A vacuum chamber's door has a round service port that is shut in normal use. This part closes it from the outside and comes off for inspection.

Measured from the port's axis on the door's flat outer face:
- port 56 mm across;
- an O-ring of 3 mm cord lies in the door, in a groove on a 68 mm circle, 3.8 mm wide;
- four M6 threads, 15 mm deep, on an 84 mm circle at 45° to the door's axes;
- high vacuum inside, air outside;
- leads hang across the door and move with it, so nothing should catch them;
- 50 a year.

Air pressure on the 68 mm seal circle is 0.1 MPa x 3,630 mm² = about 360 N, and it pushes the cover on. Strength therefore hardly matters; a flat, clean sealing face does. I turn a plain disc from 6061, which leaves that face with a concentric finish that suits an O-ring.

The disc is 100 mm across. The 84 mm screw circle with 11 mm counterbores reaches 95 mm, so a narrow rim remains. On the inner side the counterbores stay just outside the groove, and the screws never pass through the vacuum.

At 12 mm thick the cover can sink an M6 cap head by its full 6 mm and still keep 6 mm under it. The heads end flush, and a 2 mm chamfer rounds off the outer edge, so passing leads slide over. The groove is in the door, so the cover needs none.

The part in FreeCAD (millimetres):

```python
"""Port cover."""

import FreeCAD as App
import Part
from FreeCAD import Vector
from math import cos, radians, sin

UP = Vector(0, 0, 1)


def circle_of(count, radius, z, first=0):
    return [Vector(radius * cos(radians(first + 360 * k / count)), radius * sin(radians(first + 360 * k / count)), z) for k in range(count)]


CLEARANCE = {3: 3.4, 4: 4.5, 5: 5.5, 6: 6.6, 8: 9, 10: 11, 12: 13.5}
COUNTERBORE = {4: 8, 5: 10, 6: 11, 8: 15, 10: 18, 12: 20}
LEAD_IN = 0.5
PORT_D = 100
PORT_T = 12
PORT_EDGE = 2
PORT_SCREWS = circle_of(4, 42, -PORT_T, 45)


def counterbored(point, way, size, seat, depth):
    """Cutters for a counterbored screw hole from the point along the way."""
    return [
        Part.makeCylinder(COUNTERBORE[size] / 2, seat, point, way),
        Part.makeCylinder(CLEARANCE[size] / 2, depth, point, way),
    ]


def make_port_cover():
    r = PORT_D / 2
    section = Part.makePolygon([
        Vector(0, 0, 0),
        Vector(r - LEAD_IN, 0, 0),
        Vector(r, 0, -LEAD_IN),
        Vector(r, 0, -PORT_T + PORT_EDGE),
        Vector(r - PORT_EDGE, 0, -PORT_T),
        Vector(0, 0, -PORT_T),
        Vector(0, 0, 0),
    ])
    cover = Part.Face(section).revolve(Vector(0, 0, 0), UP, 360)
    for point in PORT_SCREWS:
        cover = cover.cut(counterbored(point, UP, 6, 6, PORT_T))
    return cover


result = make_port_cover()
Part.show(result)
```
